- Front cover of a moving welding head; keeps hands and spatter off hoses and slides.
- Datum: foot of the carriage plate's front face; y ahead, z up.
- Fits over two side walls whose outer faces are 416 apart. They end at y = 197 and run from z = 103 to 517.
- Each wall has M4 threads at y = 186, z = 140 and 480.
- Inside, the head's body reaches to y = 222, with hoses beside it. The head drops 300 out of the bottom; hoses and chains leave at the top.
- Comes off from the front for daily access, with common tools.
- Earthed by a lead from the carriage plate. Its M6 eye is fastened inside the hood's left side, seen from the front, at y = 230, z = 477.
- Accelerated sideways with the carriage, and forward and back with the gantry; no other load.
- 30 a year.

Top and bottom have to stay open for the hoses and the dropping head, so the hood is only a wrapped front. One 2 mm steel sheet with four bends makes it, without a weld at the corners.

It is 420 wide outside, which puts its inner faces on the two side walls. It laps them by 22, and two M4 screws a side go through 4.5 mm holes in the middle of that lap. With four screws out it draws off to the front; then its earth lead is undone.

The front stands at y = 320. That leaves nearly 100 before the head's body for hoses that bend as the head moves.

The front corners are cut back by 45 mm at 45 degrees. That narrows the flat front from 420 to 330 and puts two more folds in it, so it drums less. It also leaves no square corner on a part that travels at head height of someone bending over the table. The sheet is laser-cut, brushed and folded. Then an M6 x 12 weld stud for the earth lead, which the model leaves out, goes on the inside of the left side at y = 230, z = 477. Its thread and flange are masked while the hood is powder coated, so that the eye lies on bare metal.

The model, in build123d:

```python
"""Cover hood, drawn from the brief's datum, but with y pointing back: its front is at y = -320."""

from collections import namedtuple
from functools import cache
from build123d import *

CARRIAGE_X = -130
SHEET = 2
Guide = namedtuple("Guide", "width height waist screw hole head sink total gap block length steel along across depth kg_m grams")
GUIDE_20 = Guide(20, 17.5, 14.6, 5, 6, 9.5, 8.5, 30, 4.6, 44, 77.5, 50.5, 36, 32, 6, 2.21, 300)
BEAM_FRONT = 470
CARRIAGE_PLATE = (330, 20, 500)
CARRIAGE_Y, CARRIAGE_Z = BEAM_FRONT - GUIDE_20.total - CARRIAGE_PLATE[1], 1255
COVER_W, COVER_Z, COVER_FRONT, COVER_CHAMFER, COVER_SEAM, COVER_LAP = 420, (103, 517), -320, 45, -175, 22
RIGHT = (1, 0, 0)
CUT = Mode.SUBTRACT
ON_FLOOR = (Align.CENTER, Align.CENTER, Align.MIN)
CLEARANCE = {3: 3.4, 4: 4.5, 5: 5.5, 6: 6.6, 8: 9, 10: 11}
COUNTERBORE = {3: 6.5, 4: 7.5, 5: 9.5, 6: 11, 8: 14, 10: 17.5}
Screws = namedtuple("Screws", "kind d length places")


def facing(way, point):
    return Location(Plane(origin=point, z_dir=way))


def screws(kind, d, length, way, points):
    """A pattern of screws whose heads bear at the points and look along way."""
    return Screws(kind, d, length, [facing(way, p) for p in points])


def repeated(pattern, frames):
    return pattern._replace(places=[frame * place for frame in frames for place in pattern.places])


def mirrored(pattern):
    """The pattern on the right side of the machine, and its image on the left."""
    flip = lambda v: Vector(-v.X, v.Y, v.Z)
    return pattern._replace(places=pattern.places + [facing(flip(p.z_axis.direction), flip(p.position)) for p in pattern.places])


def row(count, pitch, middle=0):
    return [middle + (k - (count - 1) / 2) * pitch for k in range(count)]


def folded(plane, line, length, t=SHEET):
    """Sheet along a line, bent to an inside radius of one thickness; the metal lies left of the line."""
    points = [Vector(*p) for p in line]
    lefts = [Vector(a.Y - b.Y, b.X - a.X).normalized() for a, b in zip(points, points[1:])]
    mitres = [lefts[0], *[(a + b) / (1 + a.dot(b)) for a, b in zip(lefts, lefts[1:])], lefts[-1]]
    others = [p + m * t for p, m in zip(points, mitres)]
    outline = [(p.X, p.Y) for p in points + others[::-1]]
    with BuildSketch() as section:
        Polygon(*outline, align=None)
        for p, q, a, b in zip(points[1:], others[1:], lefts, lefts[1:]):
            inner, outer = (q, p) if a.cross(b).Z > 0 else (p, q)
            fillet(section.vertices().sort_by_distance(inner)[0], t)
            fillet(section.vertices().sort_by_distance(outer)[0], 2 * t)
    extrude(plane * section.sketch, amount=length, dir=plane.z_dir)


def places_on(part, pattern, at):
    """The screws of a pattern that reach a piece which stands at `at`, in the piece's own coordinates."""
    box = part.part.bounding_box()
    near = lambda p: all(lo - 0.5 <= v <= hi + 0.5 for v, lo, hi in zip(p, box.min, box.max))
    local = [at.inverse() * place for place in pattern.places]
    return [p for p in local if any(near(p.position - p.z_axis.direction * k) for k in range(pattern.length + 1))]


def drill(part, *patterns, at=Location(), sink=0, beyond=0, size=None):
    """Clearance holes, ISO 273 medium unless a size is given, with countersinks for countersunk screws, or counterbores `sink` deep."""
    for pattern in patterns:
        d, places = pattern.d, places_on(part, pattern, at)
        with Locations(*[p * Pos(0, 0, -pattern.length - beyond) for p in places]):
            Cylinder((size or CLEARANCE[d]) / 2, pattern.length + beyond, align=ON_FLOOR, mode=CUT)
        if pattern.kind == "sunk":
            with Locations(*[p * Pos(0, 0, -0.62 * d) for p in places]):
                Cone(d / 2, 1.12 * d, 0.62 * d, align=ON_FLOOR, mode=CUT)
        if sink:
            with Locations(*places):
                Cylinder(COUNTERBORE[d] / 2, sink, align=ON_FLOOR, mode=CUT)


CARRIAGE = Pos(CARRIAGE_X, CARRIAGE_Y, CARRIAGE_Z)
HOOD_SCREWS = repeated(mirrored(screws("button", 4, 8, RIGHT, [(COVER_W / 2, COVER_SEAM - COVER_LAP / 2, z) for z in row(2, 340, sum(COVER_Z) / 2)])), [CARRIAGE])


@cache
def make_cover_hood():
    half = [(COVER_W / 2 - COVER_CHAMFER, COVER_FRONT), (COVER_W / 2, COVER_FRONT + COVER_CHAMFER), (COVER_W / 2, COVER_SEAM)]
    with BuildPart() as hood:
        folded(Plane.XY.offset(COVER_Z[0]), [(-x, y) for x, y in half[::-1]] + half, COVER_Z[1] - COVER_Z[0])
        drill(hood, HOOD_SCREWS, at=CARRIAGE)
    return hood.part


result = make_cover_hood()
```
